This pulley leads a stiff 6 mm push rod from a reel, whose coil is 96 mm wide, into a straight guide channel, so the rod reaches it from changing sideways angles and must not jump off. The rod's centre line passes 28 mm from the pulley's axis, and the pulley turns on a fixed shoulder screw, 10 mm in diameter and 25 mm long between its end faces, in two flanged plastic bushes of 12 mm outside diameter whose 1 mm flanges run against those faces. A hand that drags the rod aside can load it with 100 N, everything gets wet and dirty, and we build 400 a year.

The rod's line sets the core: 2 × (28 − 3) = 50 mm. The rest has to keep a wandering rod in place.

The flanges are 104 mm across, so they stand 27 mm above the core, more than four rod diameters. The groove is 17.6 mm wide, nearly three rods, so the rod can come in at a slant without rubbing on both sides.

Each flange is 2.5 mm thick, which makes the pulley 22.6 mm wide. With two 1 mm bush flanges that is 24.6 mm on a 25 mm shoulder, and 0.4 mm of end play remains.

It is turned from a sawn disc of 6061, with groove and 12 mm bore in one chucking so that the core runs true. It weighs about 0.2 kg. Outer edges and bore have 0.5 mm chamfers; the latter help the bushes in. The two rim edges toward the groove are rounded to 1 mm, because a rod that slants in or is dragged aside bears on them: sharp, they would score it, and could cut a hand. That leaves 1 mm of flat on each 2.5 mm rim beside its chamfer.

The part in build123d (millimetres):

```python
"""Pulley."""

import math
from collections import namedtuple
from build123d import *

Via = namedtuple("Via", "x y")


def sin(degrees):
    return math.sin(math.radians(degrees))


def tan(degrees):
    return math.tan(math.radians(degrees))


PULLEY_D = 104
PULLEY_CORE_D = 50
PULLEY_W = 22.6
PULLEY_FLANGE = 2.5
PULLEY_BORE = 12
PULLEY_RIM_R = 1  # on the rims' edges toward the groove, where a slanting rod bears
PULLEY = [(PULLEY_BORE, -PULLEY_W / 2, 0.5), (PULLEY_D, -PULLEY_W / 2, 0.5), (PULLEY_D, PULLEY_FLANGE - PULLEY_W / 2, -PULLEY_RIM_R), (PULLEY_CORE_D, PULLEY_FLANGE - PULLEY_W / 2),
          (PULLEY_CORE_D, PULLEY_W / 2 - PULLEY_FLANGE), (PULLEY_D, PULLEY_W / 2 - PULLEY_FLANGE, -PULLEY_RIM_R), (PULLEY_D, PULLEY_W / 2, 0.5), (PULLEY_BORE, PULLEY_W / 2, 0.5)]


def edges_through(corners):
    """The lines and arcs of a closed outline."""
    runs = []
    for before, corner, after in zip([corners[-1], *corners], corners, [*corners[1:], corners[0]]):
        here, size = Vector(corner[:2]), corner[2] if len(corner) > 2 else 0
        back, on = (Vector(before[:2]) - here).normalized(), (Vector(after[:2]) - here).normalized()
        half = back.get_angle(on) / 2
        if size > 0:
            runs += [(here + back * size, False), (here + on * size, False)]
        elif size < 0:
            reach = -size / tan(half)
            runs += [(here + back * reach, False), (here + (back + on).normalized() * (size - size / sin(half)), True), (here + on * reach, False)]
        else:
            runs.append((here, isinstance(corner, Via)))
    edges = []
    for (a, bent), (b, via), (c, _) in zip(runs, runs[1:] + runs[:1], runs[2:] + runs[:2]):
        if via:
            edges.append(Edge.make_three_point_arc(a, b, c))
        elif not bent and (b - a).length > 1e-6:
            edges.append(Edge.make_line(a, b))
    return edges


def outline(corners):
    """A flat face inside those corners, looking up."""
    face = Face(Wire(edges_through(corners)))
    return face if face.normal_at().Z > 0 else -face


def halved(corners):
    return [Via(c[0] / 2, c[1]) if isinstance(c, Via) else (c[0] / 2, *c[1:]) for c in corners]


def half_section(corners):
    """Half the section of a turned piece, ready to revolve about z."""
    return Plane.XZ * outline(halved(corners))


with BuildPart() as pulley:
    revolve(half_section(PULLEY), Axis.Z)

result = pulley.part
```
